The visible calf of a seated robot figure, which plays the piano but keeps its legs still. It hides a leg rod and carries only its own weight and that of the light upper shin, which stands on it, but cleaners will knock it.

Distances run down the rod from the end of the upper shin:

- the rod is 20 mm in diameter and passes right through;
- the upper shin ends at 0, in an oval 95 mm deep and 90 mm wide, which this part should overhang;
- the shoe's ankle cone begins at 295 mm, 60 mm across, and widens to 82 mm further down;
- the ankle should be hidden from the side, while the shoe's instep in front stays free.

It must not slide or rattle on the rod. Painted white. 20 a year, for left and right legs alike.

Nothing here needs strength, only a smooth shape with a firm hold on the rod. At 20 a year that suits sintered PA12, filled and painted, with a 3 mm wall.

Inside the skin is a sleeve 27 mm across with a 20.4 mm bore. It is 295 mm long and so fills the space between upper shin and ankle cone, which stops the part from sliding, but for the 0.9 mm (0.3%) by which sintering may leave it short. Two 3 mm webs, 8 and 235 mm down, tie the skin to the sleeve, so a knock on the calf reaches the rod.

The sleeve alone would miss the firm hold: it could slide by that 0.9 mm, the bore leaves 0.4 mm of play on the rod, so it could rattle, and a knock could turn it. It is therefore bonded to the rod at both ends of the sleeve, with two-part silicone adhesive, which also cures deep in the gap. At the bottom, the adhesive is spread on the 30 mm of rod above the ankle cone before the part is slid on. At the top, the passing rod would wipe it out of the bore, and the gap of 0.2 mm round the rod is too narrow to fill from outside. So the bore widens to 24.4 mm in its top 2 mm, and this mouth is filled once the part is down, and wiped level for the upper shin to stand on.

The lower bond alone covers π × 20 × 30 = 1,885 mm². At a cautious 0.5 N/mm² it holds 940 N along the rod, and 940 N × 10 mm = 9.4 N m against turning. A knock of 100 N on the skin, 62 mm from the rod's axis, asks 6.2 N m.

The top is closed and 114 × 108 mm, and so overhangs the upper shin all round. The sides hang down to 333 mm and hide the ankle. Front and back are cut higher, which frees the instep. The open bottom lets loose powder out. The shape is symmetric, so one part serves both legs.

The part in CadQuery (millimetres):

```python
"""Lower shin. X runs down the rod from the knee, Z forward; the end of the upper shin, the brief's 0, is at X = 218."""

import math
import cadquery as cq

WALL = 3
SHIN_ROD = 20
SHIN_CUFF = 218
SHIN_FOOT = 558
GLUE_MOUTH = 2               # depth of the bore's wider mouth, and its width all round


def sin(a):
    return math.sin(math.radians(a))


def cos(a):
    return math.cos(math.radians(a))


def even(rows, count):
    """Rows at even steps, on curves that never overshoot the given ones."""
    steps = [math.hypot(b[0] - a[0], max(abs(v - u) for u, v in zip(a[1:4], b[1:4]))) for a, b in zip(rows, rows[1:])]
    rates = [[(v - u) / h for u, v in zip(a, b)] for a, b, h in zip(rows, rows[1:], steps)]
    slopes = [rates[0], *([2 * p * q / (p + q) if p * q > 0 else 0 for p, q in zip(a, b)] for a, b in zip(rates, rates[1:])), rates[-1]]
    out = []
    for i in range(count):
        s, k = i * sum(steps) / (count - 1), 0
        while k < len(steps) - 1 and s > steps[k]:
            s, k = s - steps[k], k + 1
        t, h = s / steps[k], steps[k]
        out.append([(1 + 2 * t) * (1 - t) ** 2 * a + t * (1 - t) ** 2 * h * p + t * t * (3 - 2 * t) * b + t * t * (t - 1) * h * q
                    for a, b, p, q in zip(rows[k], rows[k + 1], slopes[k], slopes[k + 1])])
    return out


def body(rows, wall=0, count=12, seam=247.5):
    """A smooth solid along X through rows (along, back, front, half width, fullness); with a wall, the room inside it."""
    rows, sections = even(rows, count), []
    for k, (s, back, front, half, n) in enumerate(rows):
        a, b = rows[max(k - 1, 0)], rows[min(k + 1, count - 1)]
        run, rise = b[0] - a[0], ((b[2] - b[1]) - (a[2] - a[1])) / 4 + (b[3] - a[3]) / 2
        inward, onward = wall * run / math.hypot(run, rise), wall * rise / math.hypot(run, rise)
        places = []
        for i in range(16):
            c, d = cos(seam + 22.5 * i), sin(seam + 22.5 * i)
            reach = (abs(c) ** n + abs(d) ** n) ** (-1 / n)
            u, v = (back + front) / 2 + ((front - back) / 2 - inward) * c * reach, (half - inward) * d * reach
            places.append(cq.Vector(s + onward, v, u))
        edge = cq.Edge.makeSpline(places, periodic=True, parameters=list(range(17)))
        sections.append(cq.Wire.assembleEdges([edge]))
    return cq.Workplane(obj=cq.Solid.makeLoft(sections))


LOWER_SHIN = [(SHIN_CUFF, -56, 58, 54, 2.2), (313, -58, 62, 57, 2.2), (443, -52, 60, 55, 2.2), (513, -46, 50, 50, 2.2), (SHIN_FOOT + 10, -42, 44, 46, 2.2)]


def shin_sleeve(start, end):
    """The sleeve on the shin rod, and its two webs."""
    sleeve = cq.Workplane("YZ", origin=(start, 0, 0)).circle((SHIN_ROD + 7) / 2).extrude(end - start)
    for s in (start + 8, end - 60):
        sleeve = sleeve.union(cq.Workplane("YZ", origin=(s, 0, 0)).rect(140, 30).extrude(WALL))
    return sleeve


room = body([(SHIN_CUFF + WALL, *LOWER_SHIN[0][1:]), *LOWER_SHIN[1:]], WALL, 6).cut(shin_sleeve(SHIN_CUFF, SHIN_FOOT - 45))

foot = (
    cq.Workplane("XZ")
    .polyline([(488, 80), (506, 44), (SHIN_FOOT - 7, 20), (SHIN_FOOT - 7, -24), (515, -42), (510, -80), (600, -80), (600, 80)])
    .close()
    .extrude(70, both=True)
)
for x, z, r in [(506, 44, 15), (SHIN_FOOT - 7, 20, 30), (SHIN_FOOT - 7, -24, 25), (515, -42, 8)]:
    foot = foot.edges(cq.selectors.NearestToPointSelector((x, 0, z))).fillet(r)

bore = cq.Workplane("YZ", origin=(SHIN_CUFF, 0, 0)).circle((SHIN_ROD + 0.4) / 2).extrude(SHIN_FOOT)
mouth = cq.Workplane(obj=cq.Solid.makeCone(
    SHIN_ROD / 2 + 0.2 + GLUE_MOUTH, SHIN_ROD / 2 + 0.2, GLUE_MOUTH, cq.Vector(SHIN_CUFF, 0, 0), cq.Vector(1, 0, 0)
))

result = (
    body(LOWER_SHIN, count=6)
    .cut(room)
    .cut(foot)
    .cut(bore)  # bonded to the rod at both ends
    .cut(mouth)  # takes the upper adhesive
)
```
